A servo motor's encoder needs a cover against dust and splashes, removable for repair. Zero is the motor's end face, and heights go up from it.

The end face has a spigot 62.8 across and 2 high, then an O-ring 65.5 in mean diameter, then four M3 threads, 6 deep, on a 73 circle at 45 degrees. Encoder, plug and earth screw fill a cylinder of 30.5 mm radius and 19 high.

Space outside is tight. A straight plate edge passes 44 mm from the axis at heights of 16 to 35, and a gantry lies at 37. The motor runs warm. There is no load beyond knocks and the O-ring's push. Make 600 a year.

Seal, spigot and plate edge are all set by radius, so the cap is a turned cup, cut from a slice of 6061 bar and then drilled.

Its bore is 63: it slips over the spigot and leaves 1 mm round the encoder's parts. Inside it is 22 high, 3 above the encoder, under a 3 mm roof. The top ends at 25, which leaves 12 to the gantry. That is too little to lift the cap off, as it must rise 19 to clear the encoder. For repair the motor is first taken out from under the gantry, together with its gearbox.

The body is 82 across and so passes the plate edge with 3 mm to spare. That makes the wall 9.5 thick, enough to take the screws through its full height. Their heads sit in 4 mm counterbores on top. They stand outside the O-ring, so their holes need no seals. A foot of 92 mm, 4 high, lies below the plate's level. With M3 × 25 screws, 4 mm of thread engages.

CAD program (build123d, mm):

```python
"""Encoder cap. Heights go up from the motor's mounting face; MOTOR_TOP is its end face, the brief's zero."""

import math
from functools import cache
from build123d import *

CLEAR = {3: 3.4, 4: 4.5, 5: 5.5, 6: 6.6}
LEAD_IN = 0.5
MOTOR_TOP = 208
CAP_D, CAP_TOP, CAP_FOOT_D, CAP_FOOT_T, CAP_EDGE = 82, 233, 92, 4, 2
CAP_BORE, CAP_ROOF, CAP_PCD, CAP_SINK = 63, 3, 73, 4


def polar(radius, angle):
    return radius * math.cos(math.radians(angle)), radius * math.sin(math.radians(angle))


def circle_of(pcd, count, start=45):
    return [polar(pcd / 2, start + k * 360 / count) for k in range(count)]


def at_height(points, z):
    return [(x, y, z) for x, y in points]


def corners(points):
    """A closed outline as (end, via) pairs: via is a point on an arc, or None for a line.
    A third number rounds that corner, or chamfers it if negative; a third pair is the via of an arc that ends there."""
    path = []
    for before, (x, y, *how), after in zip(points[-1:] + points, points, points[1:] + points[:1]):
        if not how or isinstance(how[0], tuple):
            path.append(((x, y), how[0] if how else None))
            continue
        here = Vector(x, y)
        back, on = (Vector(*before[:2]) - here).normalized(), (Vector(*after[:2]) - here).normalized()
        half = math.acos(back.dot(on)) / 2
        leg = how[0] / math.tan(half) if how[0] > 0 else -how[0]
        via = here + (back + on).normalized() * (how[0] / math.sin(half) - how[0])
        path += [(tuple(here + back * leg)[:2], None), (tuple(here + on * leg)[:2], tuple(via)[:2] if how[0] > 0 else None)]
    return [step for last, step in zip(path[-1:] + path, path) if math.dist(last[0], step[0]) > 1e-6]


def sketch(points, plane=Plane.XY):
    path = corners(points)
    edges = [Edge.make_three_point_arc(a, via, b) if via else Edge.make_line(a, b) for (a, _), (b, via) in zip(path[-1:] + path, path)]
    return plane * Face(Wire(edges))


def section(points):
    """Half of a round piece's section, as (radius, z), to revolve about z."""
    return sketch(points, Plane.XZ)


CAP_HOLES = circle_of(CAP_PCD, 4)
CAP_OUTSIDE = [(CAP_FOOT_D / 2, MOTOR_TOP), (CAP_FOOT_D / 2, MOTOR_TOP + CAP_FOOT_T, -2), (CAP_D / 2, MOTOR_TOP + CAP_FOOT_T, 1), (CAP_D / 2, CAP_TOP, CAP_EDGE), (0, CAP_TOP)]
CAP_INSIDE = [(0, CAP_TOP - CAP_ROOF), (CAP_BORE / 2, CAP_TOP - CAP_ROOF, 1), (CAP_BORE / 2, MOTOR_TOP, -LEAD_IN)]


@cache
def make_encoder_cap():
    with BuildPart() as cap:
        revolve(section(CAP_OUTSIDE + CAP_INSIDE), Axis.Z)
        with Locations(*at_height(CAP_HOLES, CAP_TOP)):
            CounterBoreHole(CLEAR[3] / 2, 6 / 2, CAP_SINK)
    return cap.part


result = make_encoder_cap()
```
